Four of these go in every toy, 2,000,000 a year: a short rod between a stabilising bar and the blade grip below it. Both ends snap onto acetal ball studs, 1.8 in diameter on 0.9 necks, 10.4 apart. The two studs point outward from the mast, roughly parallel, and the link goes on along them.

In flight the rod carries well under 1 N, pulling and pushing once per turn at up to 2,900 rpm. The studs lean up to 20° to either side while it runs, and it must follow freely. An assembler presses it on with a simple tool, and it should come off again without damage. In a crash it may pop off, but should not snap.

A ring that grips a ball all round must stretch all round to pass it. I give each socket a lip on two sides only, 1.65 apart, so the eye springs oval over the 1.8 ball and back. The same spring lets the moulding strip off its core pins, so no slides are needed at two million a year. PA6 takes that bending without cracking.

Inside, the socket is a 1.92 sphere, which leaves 0.12 for free turning. The eye is 3.1 across, so about 0.6 of wall remains to spring, and only 1.1 thick, which lets the stud's neck lean.

Between the eyes, 10.4 apart, runs a plain bar of 1.3 x 1.1. At 1 N that is 0.7 MPa, so handling sets its size, not flight. A small pip stands 0.5 out at each end. One takes the gate, which keeps the scar off the eye's rim.

The part in FreeCAD (millimetres):

```python
"""Link. Its eyes lie on the origin and on +Y, and snap over the ball studs along Z."""

import math
import FreeCAD as App
import Part
from FreeCAD import Vector

RUNNING = 0.12  # play of a shaft or pin in a moulded bore
STUD_BALL = 1.8
STUD_NECK = 0.9
LINK_L, LINK_EYE_D, LINK_T, LINK_W, LINK_PIP, LINK_MOUTH = 10.4, 3.1, 1.1, 1.3, 0.5, 1.65
LINK_SOCKET = STUD_BALL + RUNNING


def rounded_profile(x, y1, y2, bulge1, bulge2, z):
    """Face with straight sides at -x and +x, and an arc at each end."""
    a, b = Vector(-x, y1, z), Vector(x, y1, z)
    c, d = Vector(x, y2, z), Vector(-x, y2, z)
    return Part.Face(Part.Wire([
        Part.Arc(a, Vector(0, bulge1, z), b).toShape(),
        Part.LineSegment(b, c).toShape(),
        Part.Arc(c, Vector(0, bulge2, z), d).toShape(),
        Part.LineSegment(d, a).toShape(),
    ]))


eyes = [Vector(0, 0, 0), Vector(0, LINK_L, 0)]

bar = Part.makeBox(LINK_W, LINK_L, LINK_T, Vector(-LINK_W / 2, 0, -LINK_T / 2))
pip_end = LINK_EYE_D / 2 + LINK_PIP
pip_centre = pip_end - STUD_NECK / 2
pips = rounded_profile(
    STUD_NECK / 2, -pip_centre, LINK_L + pip_centre, -pip_end, LINK_L + pip_end, -LINK_T / 2
).extrude(Vector(0, 0, LINK_T))
rings = [Part.makeCylinder(LINK_EYE_D / 2, LINK_T, eye - Vector(0, 0, LINK_T / 2)) for eye in eyes]
link = bar.multiFuse([pips] + rings).removeSplitter()

# each mouth has a lip on two sides only, so the eye springs oval over the ball and off the mould's pin
socket_r = LINK_SOCKET / 2
mouth_y = math.sqrt(socket_r**2 - (LINK_MOUTH / 2) ** 2)
mouth = rounded_profile(LINK_MOUTH / 2, -mouth_y, mouth_y, -socket_r, socket_r, 0)
for eye in eyes:
    for side in (1, -1):
        link = link.cut(mouth.translated(eye).extrude(Vector(0, 0, side * LINK_T / 2)))

# the ball's hollows behind the lips
lip_angle = math.degrees(math.asin(LINK_MOUTH / LINK_SOCKET))
for eye in eyes:
    for side in (1, -1):
        link = link.cut(Part.makeSphere(socket_r, eye, Vector(side, 0, 0), lip_angle, 90, 360))

result = link.removeSplitter()
Part.show(result)
```
